The driver figure on a train-shaped robot wears a railway cap. It is seen from all sides at about chest height, and children will touch it.

Datum: the cap's centre on the head's flat top, y to the rear; mm.
- Head top: 290 wide, from the face at y = -110 to y = 94, 3 thick, with two 4 mm holes at (0, ±45).
- Two mast posts, 30 x 30, pass right through at x = ±75, y = 15. The cap is lowered over them.
- Two screws in the head's top, heads 5.5 across, at (±106, -96), must stay reachable.
- No fixing may show on the cap.
- Two a year.

This is a display piece with curves all round and a yearly need of two, so I print it in PA12 powder. The shell is 3 mm and open below, so loose powder falls out.

A band of 256 x 176 carries a wider crown of 284 x 190, rounded at 17, so that the crown has no sharp edge for a child's hand. The cap stands 54 high. A bead round the foot gives the band a clean line on the head.

The peak is an oval 170 wide and 4 thick, and reaches 8 past the face. Its half-width of 85 leaves the head's two screws free at 106. A plain rim would have square upper and lower edges, just where a child's hand takes hold. So both are rounded at 1.5, which leaves 1 of the 4 flat between them.

Two square openings of 31 leave 0.5 round each post, enough to lower the cap without scraping.

The screws come up through the head's holes. Inside, two 10 mm pillars reach up to the crown, each with a 2.8 pilot hole 14 deep for a 3.5 tapping screw. No screw shows on top.

The model, in CadQuery:

```python
"""Cap."""

import cadquery as cq

SIDES = (1, -1)  # left, right
PILOT = {2.9: 2.3, 3.5: 2.8, 4.2: 3.3}  # holes for tapping screws in nylon
WALL = 3  # printed shells
DECK_FRONT = -580
MAST_X = 75
MAST_Y = DECK_FRONT - 15
FIGURE_Y = -600
HEAD_FRONT = -120
CAP_Y, CAP_BAND, CAP_CROWN, CAP_H, CAP_SCREW_Y = -10, (256, 176, 72), (284, 190, 80), 54, 45
PEAK, PEAK_REACH, PEAK_ROUND = (170, 96, 4), 8, 1.5  # the oval of the cap's peak, how far it stands over the face, and the rounding of its rim for children's hands


def rounded(width, depth, radius, height, z=0):
    return (
        cq.Workplane("XY", origin=(0, 0, z))
        .box(width, depth, height, centered=(True, True, False))
        .edges("|Z")
        .fillet(radius)
    )


CAP_SCREWS = [(0, CAP_Y + k * CAP_SCREW_Y) for k in SIDES]


def cap_body(wall):
    crown = rounded(*(size - k * wall for size, k in zip(CAP_CROWN, (2, 2, 1))), CAP_H - 18 - 2 * wall, 18 + wall)
    crown = crown.faces("|Z").edges().fillet(17 - wall)
    band = rounded(*(size - k * wall for size, k in zip(CAP_BAND, (2, 2, 1))), CAP_H / 2)
    return crown.union(band)


bead = rounded(CAP_BAND[0] + 12, CAP_BAND[1] + 6, CAP_BAND[2] + 3, 10)  # bead round the band
bead = bead.faces(">Z").edges().fillet(2.8)

peak = (
    cq.Workplane("XY", origin=(0, HEAD_FRONT - PEAK_REACH - CAP_Y + PEAK[1] / 2, 0.5))
    .ellipse(PEAK[0] / 2, PEAK[1] / 2)
    .extrude(PEAK[2])
    .faces("|Z")
    .edges()
    .fillet(PEAK_ROUND)
)

screws = cq.Workplane("XY").pushPoints([(x, y - CAP_Y) for x, y in CAP_SCREWS])
cap = (
    bead.union(peak)
    .union(cap_body(0))
    .cut(cap_body(WALL))
    .union(screws.circle(10 / 2).extrude(CAP_H - 1))
    .cut(screws.circle(PILOT[3.5] / 2).extrude(14))
)
for s in SIDES:
    cap = cap.cut(rounded(31, 31, 2, CAP_H).translate((s * MAST_X, MAST_Y - FIGURE_Y - CAP_Y, 0)))

result = cap
```
